A toy robot's round head needs a face frame that holds a clear lens, two small oval windows and the eye's electronics; all sizes are from the head's centre, with the face toward -y, x sideways and z up. The head's two shells part at x = 0 and are spheres of 28.1 mm outer and 26.6 mm inner radius; directly above the frame a soft TPE crest of the same thickness takes their place over the middle 15 mm. The lens shows 32 mm wide and 33 high and has a flange 1.15 mm wider all round behind its face, and the ovals, 7 x 4.7 mm with 0.8 mm flanges, sit at x = ±14.9, z = -12.3. A light baffle fills the space behind, within a sphere of 25.35 mm radius, and a round board of 23 mm radius has its front at y = -10.4 and 2 mm screws at x = ±19.4, z = 0, which reach y = -15.4; nothing may come out under a 67 N pull, and 100,000 are needed a year.

Nothing should come out forward, so every piece is caught from behind. The frame itself has a flange 1.1 mm thick and 43.4 mm across inside the shells, which overlaps them by about 2 mm at the sides and round the top as far as the crest. Over the crest's 15 mm only soft TPE lies in front of the flange, and that can't be counted on to hold it. The two lower corners of its outline reach past that circle and have no flange. The pull test will show whether the rest is enough.

Lens and ovals drop in from the back into stepped seats, and show through openings 0.1 mm larger than they are. Two 4 mm bosses take the board's screws, with 5 mm of thread each. The board then clamps the baffle, and the baffle backs the lens, so two screws hold the whole face.

The frame is 2.7 mm thick between its spherical surfaces, flush with the shells outside. It is moulded in ABS along the line of sight. The halves meet on a sphere through the flange, with the core rising into the seats, so no slide is needed.

CAD program (build123d, mm):

```python
"""Bezel."""

import math
from build123d import *

WALL, DRAFT, FINE_DRAFT, PLAY = 1.5, 1.2, 0.6, 0.1
SCREW_D = 2
PILOT_D = 1.65
BOARD_T = 1
HEAD_R = 28.1
HEAD_IN, FLANGE_R = HEAD_R - WALL, HEAD_R - 2.7
WINDOW = [(0, 16.2), (6.1, 15), (11.3, 11.5), (14.7, 6.4), (15.9, 0.4), (15.6, -3), (14.4, -5.7), (11.8, -8), (9.8, -10.3), (8.2, -12.7), (5, -15.4), (0, -16.6)]
BEZEL = [(0, 19.7), (7.4, 18.2), (13.5, 14.1), (17.7, 8), (19.2, 1), (19.2, -4.5), (20, -8), (20.7, -11), (19.5, -14.6), (15.3, -17.6), (11.3, -18.1), (7.9, -18.6), (4, -19.6), (0, -19.9)]
OVAL_AT, OVAL_LONG, OVAL_SHORT = (14.9, -12.3), 3.5, 2.35
BEZEL_BACK = -14.3
EYE_BOARD_Y = -9.4
EYE_SCREW_X = 19.4


def tan(degrees):
    return math.tan(math.radians(degrees))


def bearing(a, b):
    return math.degrees(math.atan2(b[1] - a[1], b[0] - a[0]))


def both_sides(half):
    return [*half, *[(-c[0], *c[1:]) for c in half[::-1] if c[0]]]


def across(axis, at):
    """The sketch plane across an axis: (y, z) across x, (x, z) across y, (x, y) across z."""
    return {"x": Plane.YZ.offset(at), "y": Plane.XZ.offset(-at), "z": Plane.XY.offset(at)}[axis]


def along(axis, length):
    return Vector(*[length * (axis == a) for a in "xyz"])


def prism(axis, face, start, end, draft=0):
    """The face drawn along the axis from start to end, narrowing by the draft."""
    face, way = across(axis, start) * face, along(axis, end - start)
    if not draft:
        return Solid.extrude(face, way)
    return Solid.make_loft([face.outer_wire(), shrunk(face.outer_wire(), abs(end - start) * tan(draft)).moved(Location(way))], ruled=True)


def shrunk(wire, by):
    return wire.offset_2d(-by, kind=Kind.INTERSECTION)


def post(axis, at, d, start, end, draft=0):
    """A round post or hole, d across at its start and narrowing by the draft."""
    base, length = Plane(across(axis, start).from_local_coords(at), z_dir=along(axis, end - start)), abs(end - start)
    return Solid.make_cone(d / 2, d / 2 - length * tan(draft), length, base) if draft else Solid.make_cylinder(d / 2, length, base)


def boss(axis, at, d, tip, root):
    """A boss, or the well for a screw's head, that is d across at its tip and widens toward its root."""
    return post(axis, at, d + 2 * abs(tip - root) * tan(FINE_DRAFT), root, tip, FINE_DRAFT)


def pilot(axis, at, mouth, end):
    """The cored hole in which a screw forms its thread."""
    return post(axis, at, PILOT_D, mouth, end, FINE_DRAFT)


def block(x0, x1, y0, y1, z0, z1):
    return Solid.make_box(x1 - x0, y1 - y0, z1 - z0, Plane((x0, y0, z0)))


def ball(r, centre=(0, 0, 0), pole=(1, 0, 0), seam=(0, 1, 0)):
    return Solid.make_sphere(r, Plane(centre, x_dir=seam, z_dir=pole))


def cut(*solids):
    add(list(solids), mode=Mode.SUBTRACT)


def face_ball(r):
    return ball(r, pole=(0, 0, 1))


def face_prism(half, grow, draft=DRAFT):
    """A line of the face, grown outward and drawn along the line of sight; it has its size where it meets the front of the head."""
    points = [Vector(*p) for p in both_sides(half)]
    normals = [(points[k - 1] - points[(k + 1) % len(points)]).normalized().cross(Vector(0, 0, 1)) for k in range(len(points))]
    return Solid.make_loft([across("y", y) * Wire([Edge.make_spline([p + n * (grow + (y + 21) * tan(draft)) for p, n in zip(points, normals)], periodic=True)]) for y in (-8, -32)], ruled=True)


def oval_prism(side, grow):
    x, z = OVAL_AT
    shape = Pos(side * x, z) * Rot(0, 0, side * (90 + bearing((0, 0), OVAL_AT))) * Face(Wire.make_ellipse(OVAL_LONG + grow, OVAL_SHORT + grow))
    return prism("y", shape, -8, -32)


screws = [(s * EYE_SCREW_X, 0) for s in (-1, 1)]
with BuildPart() as bezel:
    add(face_prism(BEZEL, 0) & face_ball(HEAD_R))
    add(post("y", (0, 0), 43.4, -8, -30) & face_ball(HEAD_IN - PLAY))  # flange behind the shells
    cut(face_ball(FLANGE_R))
    cut(face_prism(WINDOW, 1.3, 0) & face_ball(HEAD_IN), *[oval_prism(s, 0.9) & face_ball(HEAD_IN) for s in (-1, 1)])
    cut(face_prism(WINDOW, PLAY), *[oval_prism(s, PLAY) for s in (-1, 1)])
    cut(block(-30, 30, BEZEL_BACK, 0, -30, 30))
    add([boss("y", at, 2 * SCREW_D, EYE_BOARD_Y - BOARD_T, -22) & face_ball(FLANGE_R + 0.6) for at in screws])
    cut(*[pilot("y", at, EYE_BOARD_Y - BOARD_T, EYE_BOARD_Y - 6.8) for at in screws])

result = bezel.part
```
